A plastic ramp leads tennis balls under a spinning wheel, which pinches them against it with about 80 N. This part holds the ramp to an upright aluminium plate and backs it where the pinch pushes. Take the middle of the ramp's floor, where its straight slope meets its curl, as datum. The ramp's underside is 3 mm below; it has 4.5 mm holes 28 mm to each side, at 6 and 22 mm up the slope, and two ribs under the curl, 12 mm to each side. The plate's far face is 50 mm to the right, with M5 threads 13 mm above the floor, at 22 mm down and 18 mm up the slope. The plate's edge ends just above the ramp's floor level. The assembly tilts outdoors.

With its supports all on one side, the ramp needs a stiff cantilever. A shelf of 3 mm S235 passes under the plate's edge and turns up against its far face, so one bend does the job, and the piece is laser cut without a press tool.

The shelf is 64 mm wide along the slope at its root. The 80 N pinch acts about 50 mm from the leg: 4,000 N mm / (64 × 3² / 6) = 42 MPa, well inside mild steel's range.

It reaches 83 mm across, past the ramp's farther holes. At the front it runs only far enough to carry both ribs, and its free corner is cut off. Four 4.5 mm holes match the ramp. Two 5.5 mm holes in the upturned leg take the plate's M5 screws, 40 mm apart so that they resist twisting. It is powder coated.

CAD program (CadQuery, mm):

```python
"""Ramp bracket. A shelf under the ramp where the ball is pinched; its leg lies on the motor plate's right face."""

import math

import cadquery as cq

CLEAR = {3: 3.4, 4: 4.5, 5: 5.5, 6: 6.6}  # ISO 273 clearance holes
PLATE = 3
SLAB = 8  # aluminium plate
WALL = 3  # mouldings
LANE_X = -68  # the ramp's middle plane, measured in the whole machine; the bracket is drawn with that plane at x = 0
RAMP_HOLES, RAMP_RIB_X = tuple((x, y) for x in (-28, 28) for y in (6, 22)), 12
SHELF_Y, SHELF_L, SHELF_LEG, SHELF_SCREWS = (-34, 30), 83, 24, ((-22, 13), (18, 13))  # the ramp's bracket
PLATE_X = LANE_X + 42
MOTOR_X = PLATE_X + SLAB

(front, rear), leg = SHELF_Y, MOTOR_X - LANE_X
root = leg - PLATE
corners = ((root - SHELF_L, rear, 6), (root - SHELF_L, -4, 10), (-RAMP_RIB_X - 6, front, 6))

# The shelf
shelf = (
    cq.Workplane("XY", origin=(0, 0, -WALL))
    .polyline([(root, front), (root, rear)] + [(x, y) for x, y, radius in corners])
    .close()
    .extrude(-PLATE)
)
for x, y, radius in corners:
    shelf = shelf.edges(cq.selectors.NearestToPointSelector((x, y, -WALL - PLATE / 2))).fillet(radius)
shelf = (
    shelf.faces(">Z")
    .workplane(origin=(0, 0, 0))
    .pushPoints(RAMP_HOLES)
    .hole(CLEAR[4])
)

# The bend and the leg behind it
inner, outer = PLATE, 2 * PLATE
c = math.sqrt(0.5)
flange = (
    cq.Workplane("XZ", origin=(0, rear, 0))
    .moveTo(root, -outer)
    .threePointArc((root + outer * c, -outer * c), (root + outer, 0))
    .lineTo(leg + PLATE, SHELF_LEG)
    .lineTo(leg, SHELF_LEG)
    .lineTo(leg, 0)
    .threePointArc((root + inner * c, -inner * c), (root, -inner))
    .close()
    .extrude(rear - front)
    .edges("|X and >Z")
    .fillet(4)
)
screws = (
    cq.Workplane("YZ", origin=(leg, 0, 0))
    .pushPoints(SHELF_SCREWS)
    .circle(CLEAR[5] / 2)
    .extrude(PLATE)
)

result = shelf.union(flange).cut(screws)
```
